A needle feed stands out from the rolling head of a medical robot, and this cover keeps hands and dust off it. Measure forward from the outer face of the feed's end plate, and from the needle's line. The end plate has M3 threads 10 mm to each side and 19 below the line, and a buffer's M4 stud stands 4 mm out of it, 30 to the left (looking forward) and 2 above; the frame, 74 mm wide with its underside 33 below, has M3 threads in both edges, 236 mm forward and 29.5 below. Flat cables roll in a band 25 mm wide, up to 30.5 above. The line meets the roll axis at 40°, 500 mm forward. The mouth meets a conical shell, 108 mm in radius at its back and widening forward by 17.6°, whose wall may be 2.4 mm too thick; fixed parts lie behind that back, 317 mm behind the crossing. A trapped hand may press with 80 N. We need 30 a year.

A deep cover with ribs and bosses inside, at 30 a year, is printed in PA12 and painted. Its skin is 2 mm thick. Outside it is 85 mm wide and 73 high, which clears frame and cables, and its large outer corners turn a hand away.

It slides on over the end plate. Two bosses 8 mm deep in its end meet that plate, and an M3 x 12 screw through each reaches 4 mm into the plate's thread. The buffer's stud sets their depth: it stands 4 mm out of the plate, and the skin's inner face lies 6 mm off, which leaves 2 mm free. With bosses of 6 mm the skin would lie just 4 mm off, and the stud could hold the bosses off the plate. Near the mouth, a cone on each side reaches the frame's edge with 0.1 mm to spare. Screws there keep the long cover from sagging or swaying as the head rolls. The cones taper from 14 to 8 mm, so they ride over the end plate during fitting.

The mouth keeps 3 mm from the shell's nominal face, for its uneven wall. Toward the axis the cover is cut off flat, about 1 mm ahead of the shell's back, clear of the fixed parts. Two ribs, 1.5 mm thick, guide the cables.

The model, in build123d:

```python
"""Injector pod.

The roll axis is z, which runs rearward, and the needle's line crosses it at z = -25.
Lengths along the line count outward from that crossing, so the end plate's outer face is at 500.
"""

import math
from functools import cache
from build123d import *

sin, cos, tan = (lambda angle, f=f: f(math.radians(angle)) for f in (math.sin, math.cos, math.tan))
CUT = Mode.SUBTRACT
CLEARANCE = {2: 2.4, 3: 3.4, 4: 4.5, 5: 5.5, 6: 6.6}
SKIN = 2
SHELL = [(189, -3), (186.5, 45), (108, 292)]  # rear shell: radius, depth
SHELL_KNEE = 150
SHELL_CORNER = 8
WALL_SPARE = 2.4  # the rear shell's wall may be this much too thick
DISC_R = 98
EYE_Z = -25
NEEDLE_ANGLE = 40
LINE = Plane((0, 0, EYE_Z), (sin(NEEDLE_ANGLE), 0, cos(NEEDLE_ANGLE)), (cos(NEEDLE_ANGLE), 0, -sin(NEEDLE_ANGLE))).location
FRAME_X = (213, 494)
FRAME_Y = 37
FRAME_Z = (-33, -26)
END_T = 6
POD_SCREWS = [(side * 10, -19) for side in (-1, 1)]
POD_Y, POD_Z, POD_END, POD_KNEE, POD_ROUND, POD_RIBS = 42.5, (-39, 34), 508, 381, 12, ((240, 470), (12.5, 14), 24)  # the end's skin clears the buffer's stud by 2
POD_SIDE_SCREW, POD_SIDE_BOSS, POD_PLAY = (264, sum(FRAME_Z) / 2), (8, 14), 0.1  # near the pod's mouth, into each edge of the frame; the bosses are cones, which ride over the end plate


def outline(*corners):
    """A face through corners (x, y), each rounded if it has a radius as well."""
    with BuildSketch() as face:
        Polygon(*[corner[:2] for corner in corners], align=None)
        for x, y, *radius in corners:
            if radius:
                fillet(face.vertices().sort_by_distance((x, y, 0))[0], radius[0])
    return face.sketch


def block(xs, ys, zs, corner=0, mode=Mode.ADD):
    """A block between two planes on each axis, with its upright edges rounded."""
    with BuildPart() as solid:
        with BuildSketch(Plane.XY.offset(min(zs))):
            with Locations((sum(xs) / 2, sum(ys) / 2)):
                size = abs(xs[1] - xs[0]), abs(ys[1] - ys[0])
                RectangleRounded(*size, corner) if corner else Rectangle(*size)
        extrude(amount=abs(zs[1] - zs[0]))
    add(solid.part, mode=mode)


def turned(*section, mode=Mode.ADD):
    """A body of revolution about z, from corners (diameter, z)."""
    with BuildPart() as solid:
        with BuildSketch(Plane.XZ):
            Polygon(*[(d / 2, z) for d, z in section], align=None)
        revolve(axis=Axis.Z)
    add(solid.part, mode=mode)


def rod(d, z0, z1, mode=Mode.ADD):
    turned((0, z0), (d, z0), (d, z1), (0, z1), mode=mode)


def countersunk(m, depth):
    """For ISO 10642."""
    mouth = 2.24 * m + 0.1
    turned((0, 0), (mouth, 0), (CLEARANCE[m], (CLEARANCE[m] - mouth) / 2), (CLEARANCE[m], -depth), (0, -depth), mode=CUT)


def facing(way, *points):
    """Places whose z points along way: a screw there comes from that side, and a hole enters from it."""
    return [Plane(point, z_dir=way).location for point in points]


RIGHT = (1, 0, 0)


@cache
def shell_body(inset):
    """The rear shell's outer shape, or what lies inset within it."""
    (rim, front), (knee, middle), (floor, back) = SHELL
    slope = (knee - floor) / (back - middle)
    step = inset * math.hypot(1, slope)
    with BuildPart() as body:
        with BuildSketch(Plane.XZ):
            add(outline((0, front), (rim - inset, front), (knee - inset, middle - (step - inset) / slope, SHELL_KNEE - inset),
                        (floor - step + inset * slope, back - inset, SHELL_CORNER - inset), (0, back - inset)))
        revolve(axis=Axis.Z)
    return body.part


def on_line(x, z):
    """A point beside the needle's line, as radius and depth."""
    point = (LINE * Pos(x, 0, z)).position
    return point.X, point.Z


def pod_sides(half):
    x, z = POD_SIDE_SCREW
    return [at for side in (-1, 1) for at in facing((0, side, 0), (x, side * half, z))]


def pod_body(inset):
    low, high = POD_Z[0] + inset, POD_Z[1] - inset
    back = on_line(POD_KNEE, POD_Z[0])[1] - 1 - inset
    knee = (back - on_line(0, low)[1]) / cos(NEEDLE_ANGLE)
    with BuildPart() as body:
        with BuildSketch(Plane.XZ):
            add(outline((DISC_R - 40, back), (on_line(knee, low)[0], back, 30 + inset), (*on_line(POD_END - inset, low), POD_ROUND + 0.5 - inset),
                        (*on_line(POD_END - inset, high), 30 - inset), on_line(120, high)))
        extrude(amount=POD_Y - inset, both=True)
        fillet([edge for edge in body.edges() if abs(edge.center().Y) > POD_Y - inset - 0.1 and edge.center().X > DISC_R], POD_ROUND - 6 - inset)
    return body.part


@cache
def make_injector_pod():
    """Covers the needle feed. It is screwed to the end plate and, near its mouth, to both edges of the frame."""
    end, reach, (tip, root) = FRAME_X[1] + END_T, POD_Y - FRAME_Y - POD_PLAY, POD_SIDE_BOSS
    with BuildPart() as pod:
        add(pod_body(0))
        add(pod_body(SKIN), mode=CUT)
        add(shell_body(-WALL_SPARE - 0.6), mode=CUT)
        length, (inner, outer), edge = POD_RIBS
        with Locations(LINE):  # the flat cables roll between two ribs
            for side in (-1, 1):
                block(length, (side * inner, side * outer), (edge, POD_Z[1] - 1))
        with Locations(*[LINE * at for at in facing(RIGHT, *[(POD_END, y, z) for y, z in POD_SCREWS])]):
            rod(10, -1, end - POD_END)
            countersunk(3, POD_END - end)
        with Locations(*[LINE * at for at in pod_sides(POD_Y)]):
            turned((0, -1), (root, -1), (root, -SKIN), (tip, -reach), (0, -reach))
            countersunk(3, reach)
    return pod.part


result = make_injector_pod()
```
